Two small cameras look sideways from the ends of a bar on a rover's mast. Design the rear half of their housing. It holds the camera board, fixes the housing to the bar, and keeps rain out. 200 a year.

Datum: the bar's end face, z = 0 outward, y up. The bar is 12 wide and 11 high, with an M3 thread at y 2. The lead runs in a 3 mm groove centred on y -4. Its plug, 6.3 x 4.2, must pass; a slit rubber block, 7.5 x 5.3 x 3, then closes the way.

The front case is 30 mm square outside and 26.6 inside. Its rear edge is at z 2.5, ahead of a foam ring to be squeezed to 1 mm, and it has a screw hole in the middle of its underside at z 5. The board, 24 mm square, has its back at z 7.5 and two holes at (-10, -10) and (10, 10). A branch may push the case with 15 N.

Posts, a spigot and a socket in one small piece suit PA12 printed from powder. Printed nylon is porous, so it is painted to keep water out.

The bar's end sits 1.5 mm deep in a 12.3 x 11.3 socket. The single M3 screw then only pulls, and the socket stops the camera turning when a branch pushes it.

A flange, 30 mm square and 3 thick, carries the foam ring. From it a 26.2 mm spigot enters the case with 0.2 mm a side and locates it. The spigot is hollowed for the lead and the screw's head, down to a 3 mm floor, as thick as the rubber block.

The lead's window is 7 x 4.8: the plug passes, and the block is pinched by 0.5 mm each way.

Four 4.8 mm posts carry the board at z 7.5, two of them with 1.7 mm pilots. A boss at the bottom takes the case's screw.

The part in FreeCAD (millimetres):

```python
"""Camera back. Here z = 0 is the flange's rear face, 1.5 behind the bar's end, so every z is 1.5 more than from the brief's datum."""

import FreeCAD as App
import Part
from FreeCAD import Vector

SIDES = (-1, 1)
M3_CLEAR = 3.4
TAPPING_PILOT = 1.7
LEAD_IN = 0.4
BAR_W = 12
BAR_H = 11
BAR_SOCKET = 1.5
BAR_SCREW_UP = 2
BAR_GROOVE = 3
CAMERA = 30
CAMERA_EDGE = 3
CAMERA_BACK = 3
CAMERA_WALL = 1.7
MODULE_HOLES = 20
MODULE_Z = 9
CASE_SCREW_Z = 6.5
ENTRY = (7, 4.8)


def rod(d, z0, z1, x=0, y=0):
    return Part.makeCylinder(d / 2, z1 - z0, Vector(x, y, z0))


def block(x0, x1, y0, y1, z0, z1):
    return Part.makeBox(x1 - x0, y1 - y0, z1 - z0, Vector(x0, y0, z0))


def slab(length, width, z0, z1, y=0):
    return block(-length / 2, length / 2, y - width / 2, y + width / 2, z0, z1)


def rounded_slab(size, radius, z0, z1):
    shape = slab(size, size, z0, z1)
    uprights = [e for e in shape.Edges if abs(e.Vertexes[0].Z - e.Vertexes[-1].Z) > 1e-3]
    return shape.makeFillet(radius, uprights)


def level(shape, z):
    """The edges that lie at one height."""
    return [e for e in shape.Edges if all(abs(v.Z - z) < 1e-3 for v in e.Vertexes)]


def grid(pitch, centre=(0, 0)):
    return [(centre[0] + i * pitch[0] / 2, centre[1] + j * pitch[1] / 2) for i in SIDES for j in SIDES]


MODULE_SCREWS = [(side * MODULE_HOLES / 2, side * MODULE_HOLES / 2) for side in SIDES]
CAMERA_SPIGOT = CAMERA - 2 * CAMERA_WALL - 0.4
CAMERA_CABLE_UP = (BAR_GROOVE - BAR_H) / 2

inside = CAMERA_SPIGOT
back = rounded_slab(CAMERA, CAMERA_EDGE, 0, CAMERA_BACK)
back = back.makeFillet(CAMERA_EDGE - 0.5, level(back, 0))

# the spigot that locates the case
spigot = rounded_slab(inside, 1.5, CAMERA_BACK, MODULE_Z - 0.7)
spigot = spigot.makeChamfer(LEAD_IN, level(spigot, MODULE_Z - 0.7))
back = back.fuse(spigot)
back = back.cut(block(1.5 - inside / 2, inside / 2 - 1.5, 5.6 - inside / 2, inside / 2 - 1.5, CAMERA_BACK + BAR_SOCKET, MODULE_Z))

posts = [rod(4.8, CAMERA_BACK, MODULE_Z, x, y) for x, y in grid((MODULE_HOLES, MODULE_HOLES))]
boss = block(-3, 3, LEAD_IN - inside / 2, 5.6 - inside / 2, CAMERA_BACK, MODULE_Z)  # the boss of the case's screw
back = back.multiFuse(posts + [boss]).removeSplitter()

for x, y in MODULE_SCREWS:
    back = back.cut(rod(TAPPING_PILOT, CAMERA_BACK, MODULE_Z, x, y))
back = back.cut(slab(BAR_W + 0.3, BAR_H + 0.3, 0, BAR_SOCKET))
back = back.cut(rod(M3_CLEAR, 0, MODULE_Z, 0, BAR_SCREW_UP))
back = back.cut(slab(*ENTRY, 0, MODULE_Z, CAMERA_CABLE_UP))
back = back.cut(Part.makeCylinder(TAPPING_PILOT / 2, 9, Vector(0, -CAMERA / 2, CASE_SCREW_Z), Vector(0, 1, 0)))

result = back.removeSplitter()
Part.show(result)
```
